Design the cap over a servo motor's power inlet. It closes the opening, squeezes the seal and leads the cores round a corner.

All sizes are from the seam between frame and rear housing, and from their common flat top. Under the cap lies a rubber plate, 1.1 thick, to be squeezed to 0.8. It runs from 15.8 ahead to 16.9 behind, 22 wide in the middle and tapering to about 16 at the ends. The cable leaves forward, its axis 4.55 up, in a rubber bush of 4.55 outside radius with a 1.05 wall, between 15 and 5.6 ahead. The sheath ends 3.6 ahead. From there four 1.6 cores run back side by side and turn down, at 5.1 radius, into a hole centred 10.5 behind.

Four M2 screws hold it, 8 ahead and behind, 7.8 either side; washers 4.3. Nothing may stand more than 15 above the flat. IP55, 90 °C, 20,000 a year.

This is a small hood with an open underside: one moulding in PBT-GF30, drafted 1.5° and parted at its base.

The base follows the rubber plate, 0.2 inside its edge. Two screws go into the frame and two into the rear housing, so the cap bridges the seam evenly. They stand on ledges 2.7 high, in recesses of 2.5 radius that clear the washers. A collar 0.8 high under each screw stops on the metal and sets the plate's squeeze at 27 %.

The tunnel in front has a radius of 4.25. It presses the bush by 0.3, some 29 % of its wall, onto the cable.

Behind it the room widens, then narrows to a lane about 8 wide between the rear screws, enough for four cores at 6.4. The roof is 10 high over the cable and slopes down toward the tail, as the cores do. With the gap, the cap stands 10.8 above the flat. Walls are about 1.4 round the room. Between the tunnel and the front screws' recesses they thin to 0.9; beyond the screws the sides are thicker, 2.4 along the tunnel and 3.1 along the lane.

CAD program (build123d, mm):

```python
"""Power cap. x runs rearward from the seam; z = 0 is the cap's base, 0.8 above the flat."""

import math
from build123d import *

WIDTH = 80
HALF = WIDTH / 2
SEAL_T = 1.1
SEAL_GAP = 0.8
CAP_STOP_D = 4
SQUEEZE = SEAL_T - SEAL_GAP
CAP_HOLE = 2.4
CAP_RECESS_R = 2.5
CAP_DRAFT = 1.5
POWER_PLAN = [(-15.6, 7.8), (-11, 10.8), (12, 10.8), (16.7, 7.6)]
POWER_LEDGE, POWER_H, POWER_SLOPE_AT = 2.7, 10, 3.8
POWER_NOSE, POWER_TAIL = 6.8, 7.1
POWER_SCREW_AT, POWER_SCREW_Y = 8, 7.8
POWER_CABLE = 7
POWER_WALL = 1.4
BUSH_WALL = 1.05
HANGING = (Align.CENTER, Align.CENTER, Align.MAX)


def polar(radius, angle):
    return radius * math.cos(math.radians(angle)), radius * math.sin(math.radians(angle))


def both_sides(half):
    """A whole outline, anticlockwise, from its half on the +y side."""
    return [(x, -y) for x, y in half] + half[::-1]


def outline(points, radius=0, plane=Plane.XY):
    with BuildSketch(plane) as sketch:
        clockwise = sum(a[0] * b[1] - a[1] * b[0] for a, b in zip(points, [*points[1:], points[0]])) < 0
        Polygon(*(points[::-1] if clockwise else points), align=None)
        if radius:
            fillet(sketch.vertices(), radius)
    return sketch.sketch


def drafted(sketch, height, angle, radius=0):
    """Each face of the sketch extruded, its sides leaning in by the draft angle, its corners rounded."""
    solids = []
    for face in sketch.faces():
        seat = Plane(face)
        with BuildPart() as prism:
            extrude(face, amount=height)
            if angle:
                draft(prism.solid().faces().filter_by(lambda f: abs(f.normal_at().dot(seat.z_dir)) < 0.5), seat, math.copysign(angle, height))
            if radius:
                fillet(prism.edges().filter_by(lambda e: abs(e.tangent_at().dot(seat.z_dir)) > 0.5), radius)
        solids += prism.solids()
    return Part(solids)


POWER_SCREWS = [(end * POWER_SCREW_AT, side * POWER_SCREW_Y) for end in (-1, 1) for side in (-1, 1)]


def arch(x, cable, grow, low):
    """Section of a cable bush, across the cable, over a seat at z = low."""
    radius = cable / 2 + BUSH_WALL
    with BuildSketch(Plane.YZ.offset(x)) as sketch:
        with BuildLine():
            side = Vector(polar(radius + grow, 4)) + Vector(0, low + radius)
            other = Vector(-side.X, side.Y)
            ThreePointArc(side, (0, low + 2 * radius + grow), other)
            spread = (side.Y - low) * math.tan(math.radians(4))
            Polyline(other, (other.X - spread, low), (side.X + spread, low), side)
        make_face()
    return sketch.sketch


def power_hood():
    """Plan of the power cap's hood, between its four screw recesses."""
    with BuildSketch() as sketch:
        add(outline(both_sides(POWER_PLAN)))
        offset(amount=-0.1, kind=Kind.INTERSECTION)
        for x, y in POWER_SCREWS:
            with Locations((x, y)):
                Circle(CAP_RECESS_R, mode=Mode.SUBTRACT)
            with Locations((x + math.copysign(10 - CAP_RECESS_R, x), y + math.copysign(5, y)), (x + math.copysign(10, x), math.copysign((POWER_TAIL if x > 0 else POWER_NOSE) + 5, y))):
                Rectangle(20, 10, mode=Mode.SUBTRACT)
    return sketch.sketch


def power_cap_side(drop):
    """Side view of the hood, its flat and its slope lowered by drop."""
    front, tail = POWER_PLAN[0][0] - 1, POWER_PLAN[-1][0] + 1
    fall = (POWER_H - POWER_LEDGE - 0.3) / (POWER_PLAN[-1][0] - POWER_SLOPE_AT)
    knee = POWER_SLOPE_AT - drop * math.tan(math.atan(fall) / 2)
    with BuildSketch(Plane.XZ) as sketch:
        Polygon((front, -5), (tail, -5), (tail, POWER_H - drop - fall * (tail - knee)), (knee, POWER_H - drop), (front, POWER_H - drop), align=None)
        fillet(sketch.vertices().group_by(Axis.Y)[-1].sort_by(Axis.X)[-1], 3 - drop)
    return sketch.sketch


def power_cap_room():
    front, tail, bay = POWER_PLAN[0][0], POWER_PLAN[-1][0], POWER_SCREW_AT - CAP_RECESS_R - POWER_WALL
    wide, lane = POWER_PLAN[1][1] - POWER_WALL - 0.1, POWER_SCREW_Y - CAP_RECESS_R - POWER_WALL + 0.1
    with BuildPart() as room:
        add(drafted(outline(both_sides([(-bay, wide), (bay, wide), (bay, lane), (tail - POWER_WALL, lane)])), POWER_H, CAP_DRAFT, 0.8))
        extrude(power_cap_side(POWER_WALL), amount=HALF, both=True, mode=Mode.INTERSECT)
        extrude(arch(front - 1, POWER_CABLE, -SQUEEZE, -SEAL_GAP), amount=2 - bay - front, dir=(1, 0, 0))
    return room.part


with BuildPart() as cap:
    add(drafted(power_hood(), POWER_H + 1, CAP_DRAFT, 1))
    extrude(power_cap_side(0), amount=HALF, both=True, mode=Mode.INTERSECT)
    top = [edge for face in cap.faces() if face.normal_at().Z > 0.5 for edge in face.edges()]
    fillet([edge for edge in top if top.count(edge) == 1], 0.5)
    add(drafted(outline(both_sides(POWER_PLAN)), POWER_LEDGE, CAP_DRAFT, 2))
    add(power_cap_room(), mode=Mode.SUBTRACT)
    with Locations(*POWER_SCREWS):
        Cylinder(CAP_STOP_D / 2, SEAL_GAP, align=HANGING)
        Hole(CAP_HOLE / 2)

result = cap.part
```
